Three of these hold a round probe card holder down in its seat, and the operator frees them by hand to change cards. Radii are from the seat's axis, heights from the table around it. The holder's flange reaches out to 125.5 mm and stands 0.4 mm high; a seat ring from there to 127.2 mm is 0.2 mm high; beyond it the table is flat. M3 thumb screws stand in the table at 135.5 mm radius. Needles push the holder up with as much as 20 N, which one clamp alone may have to take. At three a machine, that makes 450 a year.

The clamp works as a lever. Its heel rests on the table, its toe on the flange, and the screw pulls between them. The flange is the highest of the three surfaces, so a flat strip lies on heel and toe by itself and needs no bend.

I cut it 17.5 mm long and 8 mm wide from 1.5 mm sheet. The toe reaches 13 mm inwards from the screw, 3 mm over the flange. The heel reaches 4.5 mm outwards. With the screw loosened, the clamp swings aside.

The weakest section is beside the 3.4 mm hole. There 20 N x 10 mm bends a section of (8 - 3.4) x 1.5² / 6 = 1.7 mm³, which makes about 116 MPa. Spring-hard 301 stays far from yielding, even if the screw is overtightened a little, and it doesn't rust under fingers. It is laser cut, deburred and passivated.

The model, in CadQuery:

```python
"""Ring clamp. Its toe reaches over the ring to the probe card holder.
Origin on the screw's axis, at the clamp's underside; the toe points to -X, toward the seat's axis."""

import cadquery as cq

CLEAR = {2.5: 2.9, 3: 3.4, 4: 4.5, 5: 5.5, 6: 6.6, 8: 9}
SHEET = 1.5
CLAMP_TOE = 13
CLAMP_HEEL = 4.5

result = (
    cq.Workplane("XY")
    .center((CLAMP_HEEL - CLAMP_TOE) / 2, 0)
    .rect(CLAMP_TOE + CLAMP_HEEL, 8)
    .extrude(SHEET)
    .edges("|Z")
    .fillet(1)
    .cut(cq.Workplane("XY").circle(CLEAR[3] / 2).extrude(SHEET))
)
```
